- Face and roof of a small robot's camera head, the part that people look at. 20,000 a year, rooms to 35 °C.
- Datum: lens centre on the front of the camera board; x to the robot's left, heights up, distances ahead or behind (mm).
- Camera board: 1.7 mm screws at (−14, +9.1) and (14, −7.9).
- Lens surround: 18.2 across, mouth 9.9 ahead; the front of its plate 2.2 ahead. Lamp cup: 8.3 across at (19.2, +5.6).
- Light guide: (−20.2, +2.8), tip 2.2, body 3.2, shoulder 3.6 ahead.
- Microphone seal: (0, −13.2), pressed against a face 3.2 ahead.
- Head base: 53 wide; its edge runs from 14 below the lens at the front to 18.6 above, 48.5 behind. Two 1.7 mm screws come up at x ±21, 8.3 below, 9.8 behind, leaning 35° forward.
- Hot aluminium plate: top 19.1 above the lens, 25 behind, rising 4.5° rearward, sides drooping 15°.
- A hand may push the face with 6 N.

The face must look clean and also line up five things behind it. Glossy white ABS, injection moulded with a 1.7 mm wall, does both: bosses inside the face set the camera board's distance, and all openings point straight ahead, the way the mould opens.

The lens opening is 18.4 mm across and the lamp's 8.6 mm, a close fit round their black surrounds, so little lamp light leaks inside. A soft ring round the lens stands 0.6 mm ahead of the face above the lens, 0.8 mm below it and 1.4 mm at its sides, where the face bows back; it blends into the face. The microphone gets a 1 mm pinhole, with a flat seat behind it for the seal.

The roof follows the hot plate at about 1 to 2 mm, so heat spreads over a wide area of plastic. It has a soft ridge and falls toward the sides.

Two lugs take the base's screws, so none shows from above. The screws lean at 35°, and round pilots for them could not leave a mould that opens forward. So each lug is cored from behind, right to the face wall, with a slot 1.35 mm wide and 4.8 mm high, and the screw forms its thread in the slot's two sides. Nothing is drilled afterwards.

Solid lugs with drilled pilots would be 3.9 mm thick where they meet the 1.7 mm face, and would leave sink marks in its gloss. The walls round the slot are 0.8 to 0.9 mm thick at the screw and 1 mm at the face, about six tenths of the face's own wall, which is the usual limit. The walls above and below tie the two side walls together: the screw sits 11 to 14 mm behind the face wall, and would only bend two free walls apart. Two sides grip less than a round hole, so the screw's tightening must be tried on a sample lug before the steel is cut. The mould's blade for the slot is slender, at most 1.35 mm thick and up to 16 mm long, so it is a hardened insert that can be replaced.

The model, in CadQuery:

```python
"""Hood. The brief's datum, the lens centre on the front of the camera board, lies here at (0, -20, 73.4); x points to the robot's left, y astern and z up."""

import math
import cadquery as cq

AHEAD = (0, -1, 0)
ASTERN = (0, 1, 0)
LEFT = (1, 0, 0)
SIDES = (1, -1)  # left and right
DRAFT, BOSS_DRAFT = 0.75, 1.25  # degrees on ribs and wells, and on screw bosses
PLAY = 0.1  # each side of a piece that is only located
SMALL_PILOT = 1.35
SMALL_BOSS = 3.8
PIPE_TIP, PIPE_BODY = (2.2, 2), (3.2, 2.6)  # diameter and length of a light pipe's two steps
PIPE_SEAT = PIPE_BODY[0] + 2 * PLAY
PIPE_WINDOW = PIPE_TIP[0] + 2 * PLAY
TILT_Y = 14.5
TILT_Z = 65
HEAD_HALF, HEAD_WALL, SIDE_LEAN, HOOD_EDGE = 26.5, 1.7, (0.6, 1.25), 2.6
FACE_Y, FACE_BOW = -29.4, 60
RIDGE_Z, RIDGE_SOFT, ROOF_RISE, ROOF_FALL = 95.7, 8, 4.5, 6
KEEL_Z, KEEL_RISE, BACK_BULGE = 54, 5.4, 4
BROW, CHIN = (9, 4), (10, 4)  # radii in the middle and at the sides
BELLY = [(-40, 59.2), (-24, 59.2), (-14, 59.4), (-2, 62), (9, 67.5), (17.5, 74), (24, 83.5), (27.3, 92.5), (31.5, 104)]  # y, z: the polygon that guides the side's lower edge
SEAM = [(-19.6, 59.4), (-17.7, 61.5), (-16.5, 66), (-14, 71.6), (-9.4, 76.7), (-3.8, 80.3), (2.4, 82.5), (10.6, 83.7), (17.9, 84.8), (22.7, 86.5), (25.9, 88.8), (28.5, 92)]  # y, z: where hood and base meet
LENS = (0, 73.4)
LENS_D = 18.4
LENS_RIM = (20, -30)
LENS_BLEND = 4
LAMP, LAMP_D, SENSOR, MIC, MIC_HOLE = (19.2, 79), 8.6, (-20.2, 76.2), (0, 60.2), 1
BASE_LEAN = 35  # the base leaves its mould, and its screws stand, at this angle from plumb
HOOD_SCREW, HOOD_SEAT, LUG_W = (21, -20.2), 14.3, 3  # in the hinge's frame
LUG_SLOT = (SMALL_PILOT, 4.8)  # width and height of the slot in a screw lug; the screw forms its thread in the slot's sides
FACE_BOARD_Y = -20
FACE_SCREWS = [(-14, 82.5), (14, 65.5)]
BEZEL_PLATE_Y = (-22.2, -21)
SENSOR_SEAT_Y = -23.6
MIC_SEAT_Y = -23.2


def sin(a):
    return math.sin(math.radians(a))


def cos(a):
    return math.cos(math.radians(a))


def tan(a):
    return math.tan(math.radians(a))


HINGE = cq.Plane((0, TILT_Y, TILT_Z), LEFT, (0, -sin(BASE_LEAN), cos(BASE_LEAN)))  # y toward the tail, z into the head


def pin(at, way, d, length, draft=DRAFT):
    """A round boss or hole, d across at its start, that narrows along its way (widens, if draft is negative)."""
    at, way = cq.Vector(*at), cq.Vector(*way)
    if draft:
        return cq.Solid.makeCone(d / 2, d / 2 - length * tan(draft), length, at, way)
    return cq.Solid.makeCylinder(d / 2, length, at, way)


def lug_pads(y, z, size, length, draft):
    """The same with a rectangular section, ahead from y at both screw lugs; size[0] lies along x."""
    return (
        cq.Workplane("XZ", origin=(0, y, z))
        .pushPoints([(s * HOOD_SCREW[0], 0) for s in SIDES])
        .rect(*size)
        .extrude(length, taper=draft)
    )


def crown(x):
    """0 on the ridge and the keel, 1 at the sides."""
    return (math.hypot(x, RIDGE_SOFT) - RIDGE_SOFT) / (math.hypot(HEAD_HALF, RIDGE_SOFT) - RIDGE_SOFT)


def aslant(x, inset, rise):
    """An inset measured plumb where the crown slopes."""
    return inset * math.hypot(1, rise * (crown(x + 0.5) - crown(x - 0.5)))


def faired(x, guide, corners=()):
    """A closed section at x: a smooth curve inside its guiding polygon, then straight through the corners."""
    spans = len(guide) - 3
    poles = [cq.Vector(x, *p) for p in guide]
    knots = [poles[0]]
    for k in range(1, spans):  # where the spans of a uniform cubic B-spline meet
        a, b, c = (3, 7, 2) if k == 1 else (2, 7, 3) if k == spans - 1 else (2, 8, 2)
        knots.append((poles[k] * a + poles[k + 1] * b + poles[k + 2] * c) * (1 / 12))
    knots.append(poles[-1])
    curve = cq.Edge.makeSpline(
        knots,
        tangents=[(poles[1] - poles[0]) * 3, (poles[-1] - poles[-2]) * 3],
        parameters=[float(k) for k in range(spans + 1)],
        scale=False,
    )
    rest = [cq.Vector(x, *p) for p in (guide[-1], *corners, guide[0])]
    return cq.Wire.assembleEdges([curve, *(cq.Edge.makeLine(a, b) for a, b in zip(rest, rest[1:]))])


def hood_section(x, inset):
    """Chin, face, brow and roof."""
    face = FACE_Y + x * x / (2 * FACE_BOW) + inset * math.hypot(1, x / FACE_BOW)
    low = KEEL_Z + KEEL_RISE * crown(x) + aslant(x, inset, KEEL_RISE)
    brow, chin = (middle + (side - middle) * crown(x) - 0.6 * inset for middle, side in (BROW, CHIN))
    keel = [(y, low - (y - SEAM[0][0]) * tan(1)) for y in (45, 10, face + 1.5 * chin, face + 0.55 * chin)]
    roof = [(y, RIDGE_Z - ROOF_FALL * crown(x) + y * tan(ROOF_RISE) - aslant(x, inset, ROOF_FALL)) for y in (face, face + 0.55 * brow, face + 1.5 * brow, 10, 45)]
    high = roof[0][1]
    return faired(x, keel + [(face, z) for z in (low + 0.55 * chin, low + 1.4 * chin, high - 1.4 * brow, high - 0.55 * brow)] + roof[1:])


def belly_section(x, inset):
    """The underside, which sweeps up to the tail."""
    guide = []
    for k, (y, z) in enumerate(BELLY):
        (y0, z0), (y1, z1) = BELLY[max(k - 1, 0)], BELLY[min(k + 1, len(BELLY) - 1)]
        slope = math.degrees(math.atan2(z1 - z0, y1 - y0))
        out = (1 - crown(x)) * (KEEL_RISE + (BACK_BULGE - KEEL_RISE) * sin(slope)) - aslant(x, inset, KEEL_RISE)
        guide.append((y + out * sin(slope), z - out * cos(slope)))
    return faired(x, guide, [(BELLY[0][0], 115)])


def lofted(section, inset):
    return cq.Solid.makeLoft([section(x, inset) for x in range(-28, 29, 4)])


def side_plane(side, inset):
    """The head's flat side, which leans a little so that both hood and base leave their moulds."""
    return cq.Plane((side * (HEAD_HALF - inset), 0, 75), (side * tan(SIDE_LEAN[0]), 1, 0), (side, -tan(SIDE_LEAN[0]), -tan(SIDE_LEAN[1])))


def head_body(inset):
    """The hood's solid form between the two sides, with its edges rounded."""
    body = cq.Workplane(obj=lofted(hood_section, inset))
    for side in SIDES:
        body = body.cut(cq.Workplane(side_plane(side, inset)).rect(200, 200).extrude(10))
    return (
        body.faces("<X or >X")
        .edges()
        .filter(lambda e: e.Center().y < 40)  # all but the straight edge at the back
        .fillet(HOOD_EDGE - inset)
    )


def behind_seam():
    """All that lies behind and below the S-shaped seam."""
    return (
        cq.Workplane("YZ")
        .spline(SEAM)
        .lineTo(70, SEAM[-1][1] + 8)
        .lineTo(70, 20)
        .lineTo(SEAM[0][0] - 0.2, 20)
        .close()
        .extrude(50, both=True)
    )


def behind_tail():
    return cq.Workplane("XY").box(54.8, 40, 16, centered=False).translate((-27.4, 20, 84)).cut(lofted(belly_section, 0))


def on_face(spot, y):
    return (spot[0], y, spot[1])


rim_d, rim_y = LENS_RIM
lug = [HINGE.toWorldCoords((0, HOOD_SCREW[1] + v, HOOD_SEAT + w)) for v, w in ((-2.4, 0), (2.2, 0), (2.2, 4.6))]
fittings = (
    cq.Workplane("YZ")
    .polyline([(FACE_Y, lug[0].z - 0.2), *((p.y, p.z) for p in lug), (FACE_Y, lug[2].z + 0.2)])
    .close()
    .extrude(30, both=True)
    .intersect(lug_pads(0, TILT_Z, (LUG_W - 0.2, 30), 30, -0.55))
    .cut(lug_pads(lug[1].y + 0.5, (lug[0].z + lug[2].z) / 2, LUG_SLOT, 20, 0.25))  # cored to the face wall, against sink marks
    .union(pin(on_face(LENS, BEZEL_PLATE_Y[0]), AHEAD, LENS_D + 2.4, 8, -BOSS_DRAFT))
)
for spot in FACE_SCREWS:
    fittings = fittings.union(pin(on_face(spot, FACE_BOARD_Y), AHEAD, SMALL_BOSS, 10, -BOSS_DRAFT))
fittings = (
    fittings.union(pin(on_face(SENSOR, SENSOR_SEAT_Y + 2), AHEAD, PIPE_SEAT + 2, 8, -DRAFT))
    .union(pin(on_face(MIC, MIC_SEAT_Y), AHEAD, 3.6, 7, -DRAFT))
    .intersect(head_body(HEAD_WALL / 2))
)

# the soft ring round the lens
ring = (
    cq.Workplane("XY", origin=on_face(LENS, 0))
    .moveTo(rim_d / 2, rim_y)
    .radiusArc((rim_d / 2 + 2.4, rim_y + 2), -8)
    .lineTo(0, rim_y + 2)
    .lineTo(0, rim_y)
    .close()
    .revolve(360, (0, 0), (0, 1))
)
ring_foot = cq.selectors.BoxSelector(
    (-14, rim_y + 0.2, LENS[1] - 14), (14, rim_y + 3, LENS[1] + 14), boundingbox=True
)
hood = (
    head_body(0)
    .union(ring)
    .edges(ring_foot)
    .fillet(LENS_BLEND)
    .cut(head_body(HEAD_WALL))
    .cut(behind_seam())
    .cut(behind_tail())
    .union(fittings)
    .cut(pin(on_face(LENS, LENS_RIM[1]), ASTERN, LENS_D, 9, -BOSS_DRAFT))
    .cut(pin(on_face(LAMP, FACE_Y), ASTERN, LAMP_D, 9, -DRAFT))
    .cut(pin(on_face(SENSOR, SENSOR_SEAT_Y), AHEAD, PIPE_WINDOW, 5, 0))
    .cut(pin(on_face(SENSOR, SENSOR_SEAT_Y), ASTERN, PIPE_SEAT, 3, 0))
    .cut(pin(on_face(MIC, MIC_SEAT_Y), AHEAD, MIC_HOLE, 7, 0))
)
for spot in FACE_SCREWS:
    hood = hood.cut(pin(on_face(spot, FACE_BOARD_Y), AHEAD, SMALL_PILOT, 6.2, 0))

result = hood
```
